- 2,000 a year, two for each load port. The key passes through a slot in a wafer pod's door, turns 90° to work the latch, and then holds the door captive.
- Datum: the port door's front face; outward is positive.
- Pod door: skin from 0.5 to 3.0 mm, with a 5.3 x 14 mm slot, whose mouth is 0.7 mm wider on every side. The pod may stand 1 mm farther out, and the slot 1 mm aside.
- SEMI E62: stem 5 mm; head 13 mm long, 4 mm thick.
- Latch hub behind the skin: slot 5.3 x 14 mm, from 3.3 to 12.2 mm.
- Port door: recess 14 mm across, 2.6 mm deep; then a plain bush, 8 mm bore, to -13 mm.
- Lever: 8 mm bore, from -13.1 to -21.1 mm. Its M4 set screw bears at -17.1 mm, 45° from the head's long axis.
- Torque: 2.1 N·m if one key takes the whole drive.
- Clean air; no loose particles.

The neck's length matters most. A pod 1 mm out puts the back of its skin at 4.0 mm, so the head starts at 4.4 and still turns freely behind it.

The head is a 13 mm disc with two flats milled 5 mm apart, which leaves 0.3 mm of play in the slot. Both flats slope in by 0.7 mm over the last 1.2 mm, which leaves a tip 3.6 mm wide. The slot's mouth is 6.7 mm wide, so the key finds a slot up to (6.7 - 3.6) / 2 = 1.55 mm aside, and 1 mm is needed.

A 13 mm collar lies in the recess and takes inward push; the lever behind the bush takes outward pull. The 7.95 mm shank turns in the 8 mm bush. A flat 3 mm from the axis, at 45° to the head, gives the set screw a seat and fixes the lever's angle.

The stem is the weakest section: 16 x 2,100 / (π x 5³) = 86 MPa, which stainless 303 bears. It is turned from bar because all but the flats is round.

The part in FreeCAD (millimetres):

```python
"""Latch key."""

import math
import FreeCAD as App
import Part
from FreeCAD import Vector

KEY_STEM = 5
KEY_HEAD = (13, 4)
KEY_NECK, LEAD_IN = 4.4, 0.7  # the heads turn behind a door face that is 1 short, and find slots that are 1 aside
LEVER_AT = 13.1
LEVER_T = 8
KEY_FLAT = 3
SIDES = (-1, 1)


def turned(*profile):
    """Revolves (radius, z) corners about the z axis."""
    points = [Vector(r, 0, z) for r, z in profile]
    section = Part.Face(Part.makePolygon(points + points[:1]))
    return section.revolve(Vector(0, 0, 0), Vector(0, 0, 1), 360)


end, stem, head, top = -LEVER_AT - LEVER_T, KEY_STEM / 2, KEY_HEAD[0] / 2, KEY_NECK + KEY_HEAD[1]
key = turned((0, end), (3.5, end), (3.975, end + 0.5), (3.975, -2.5), (head, -2.5), (head, -0.5), (stem, -0.5), (stem, KEY_NECK), (head, KEY_NECK), (head, top - 0.5), (head - 0.5, top), (0, top))
for s in SIDES:
    key = key.cut(Part.makeBox(KEY_STEM, 14, KEY_HEAD[1], Vector(s * KEY_STEM - stem, -7, KEY_NECK)))
for s in SIDES:
    corner = Vector(s * stem, 7, top)
    inner = corner + Vector(-s * LEAD_IN, 0, 0)
    lower = corner + Vector(0, 0, -LEAD_IN / math.tan(math.radians(30)))
    wedge = Part.Face(Part.makePolygon([corner, inner, lower, corner]))
    key = key.cut(wedge.extrude(Vector(0, -14, 0)))
flat = Part.makeBox(2, 8, LEVER_T - 1, Vector(KEY_FLAT, -4, end))
key = key.cut(flat.rotated(Vector(0, 0, 0), Vector(0, 0, 1), -45))  # flat for the set screw

result = key
Part.show(result)
```
